This is the front end of a robot's servo motor: it joins the motor to a greased reducer, holds the shaft's front bearing and keeps the grease out of the windings. From the reducer's face, which has a register 110 mm across and 4 mm deep, a 112 × 2 O-ring in a groove round it and four M8 threads on a 130 mm circle, the 25 × 52 × 15 bearing starts 7 mm toward the motor, with a 25 × 40 × 7 shaft seal in front of it, and the motor's housing, 96 mm bore and 150 mm outside, begins at 12 mm; the reducer's M8 bolts pass through the housing's flange as well. Four M5 screws on a 132 mm circle hold the housing on while the motor is off the reducer. Torque reaches 20 N m; make 400 a year.

Everything here turns on one axis, so it is a turned part in 6061-T6. The bearing seat and the register for the housing are cut in one chucking, which keeps rotor and stator concentric.

A 110 mm spigot, 3.5 mm long, centres it in the 4 mm register without touching bottom, so the flat face seats and squeezes the O-ring, which keeps the grease in at this joint. The plate is 12 mm thick, has 9 mm holes for the reducer's bolts and is clamped between housing and reducer. M5 threads between those holes hold the motor together on the bench. At 20 N m the bolts are hardly loaded.

Toward the motor, a 96 mm register stands 10 mm out and encloses the bearing. The seat is 51.98 mm, a light press on the outer ring, and ends at a shoulder. Aluminium grows more than steel, and some 33 K of warming uses up the 0.02 mm, so the ring is also set in retaining compound. In front of it a 40 mm bore takes the seal.

CAD program (CadQuery, mm):

```python
"""Motor flange. z runs toward the motor; the reducer's face is at z = 90."""

import math
import cadquery as cq

CLEAR = {3: 3.4, 4: 4.5, 5: 5.5, 6: 6.6, 8: 9, 10: 11, 12: 13.5, 16: 17.5}  # ISO 273 clearance holes
LEAD = 0.5  # lead-in chamfer of bores, spigots and shafts
SLIP = 0.04
B6205 = (25, 52, 15)  # ISO 15 bearings: bore, outside, width
SEAT = {B6205: round(B6205[1] - 0.02, 2)}  # bores that the outer rings are pressed into


def circle(count, diameter, start=0):
    return [(diameter / 2 * math.cos(a := math.radians(start + k * 360 / count)), diameter / 2 * math.sin(a)) for k in range(count)]


CASE_LENGTH = 90
MOTOR_SPIGOT = 110
MOTOR_FLANGE = 150
MOTOR_BOLTS = circle(4, 130, 45)
FLANGE_Z = 102
FRONT_BEARING = 97
STATOR_D = 96
SEAL_D = 40
HOUSING_SCREWS = circle(4, 132)


def disc(diameter, bottom, top):
    return cq.Workplane("XY", origin=(0, 0, bottom)).circle(diameter / 2).extrude(top - bottom)


def make_motor_flange():
    nose, rear = CASE_LENGTH - 3.5, FRONT_BEARING + B6205[2]
    spigot, register = MOTOR_SPIGOT - SLIP, STATOR_D - SLIP
    flange = (
        disc(MOTOR_FLANGE, CASE_LENGTH, FLANGE_Z).edges("%CIRCLE").chamfer(LEAD)
        .union(disc(spigot, nose, CASE_LENGTH).faces("<Z").edges().chamfer(LEAD))
        .union(disc(register, FLANGE_Z, rear))
    )

    # bearing seat and seal bore
    flange = (
        flange.copyWorkplane(cq.Workplane("XY", origin=(0, 0, rear)))
        .cboreHole(SEAL_D, SEAT[B6205], rear - FRONT_BEARING)
        .faces(">Z").edges().chamfer(LEAD)
    )
    flange = flange.edges("%CIRCLE").edges(cq.selectors.RadiusNthSelector(0)).edges(">Z").chamfer(LEAD)

    return (
        flange.copyWorkplane(cq.Workplane("XY", origin=(0, 0, FLANGE_Z)))
        .pushPoints(MOTOR_BOLTS).hole(CLEAR[8], FLANGE_Z - CASE_LENGTH)
        .pushPoints(HOUSING_SCREWS).hole(5, FLANGE_Z - CASE_LENGTH)
    )


result = make_motor_flange()
```
